An all-round laser scanner on top of a floor robot must look over a touch screen that stands 30 mm above the same deck. Design its stand, for 120 robots a year. The deck is a flat 3 mm plastic skin. From the centre of its 22.5 mm cable hole, two screw holes lie at 22 mm left and 20 mm back, and at 22 mm right and 20 mm forward; 3.5 × 13 mm tapping screws come up through them. About 100 mm square of deck is free. The scanner weighs 40 g and has a 48 mm flange, an M16 stud 12 mm long with its cable in the middle, and a nut 19 mm across flats. Its window begins 2 mm above the flange's underside. The stand is in plain view, indoors.

With 40 g to carry, height and access matter more than strength. I make the stand 44 mm high, which puts the scanner's window 46 mm above the deck and 16 mm over the screen.

It is a hollow resin print, open below, with 2.5 mm walls. At 120 a year a mould for such a small cover wouldn't pay, and printing gives the inner bosses for nothing. The base is 80 × 76 mm. The sides lean in 9 degrees to a top of about 66 × 62 mm, which still holds the whole 48 mm flange.

A 16.5 mm hole takes the stud. Top and nut use 5 mm of its 12 mm, and the nut is tightened from below before the stand goes on the deck.

Two 9 mm bosses run from the base to the roof. Their 2.8 mm pilot holes are 13 mm deep, while the screws enter only 10 mm. They stand far enough from the centre for a 19 mm tube spanner to reach the nut. It slips over the cable, as the nut does; a common socket is closed behind and can't.

CAD program (CadQuery, mm):

```python
"""Pedestal."""

import cadquery as cq

SIDES = (-1, 1)
PILOT = 2.8
PEDESTAL_H = 44


def rounded(size, radius):
    return cq.Sketch().rect(*size).vertices().fillet(radius)


PEDESTAL_SCREWS = [(s * 22, s * 20) for s in SIDES]

cavity = (
    cq.Workplane("XY")
    .placeSketch(rounded((75, 71), 7.5))
    .extrude(PEDESTAL_H - 2.5, taper=9)
)

pedestal = (
    cq.Workplane("XY")
    .placeSketch(rounded((80, 76), 10))
    .extrude(PEDESTAL_H, taper=9)
    .faces(">Z")
    .edges()
    .fillet(2.5)
    .cut(cavity)
)

bosses = cq.Workplane("XY").pushPoints(PEDESTAL_SCREWS).circle(9 / 2).extrude(PEDESTAL_H - 2)
pilots = cq.Workplane("XY").pushPoints(PEDESTAL_SCREWS).circle(PILOT / 2).extrude(13)
bore = cq.Workplane("XY").circle(16.5 / 2).extrude(PEDESTAL_H + 1)

result = pedestal.union(bosses).cut(pilots).cut(bore)
```
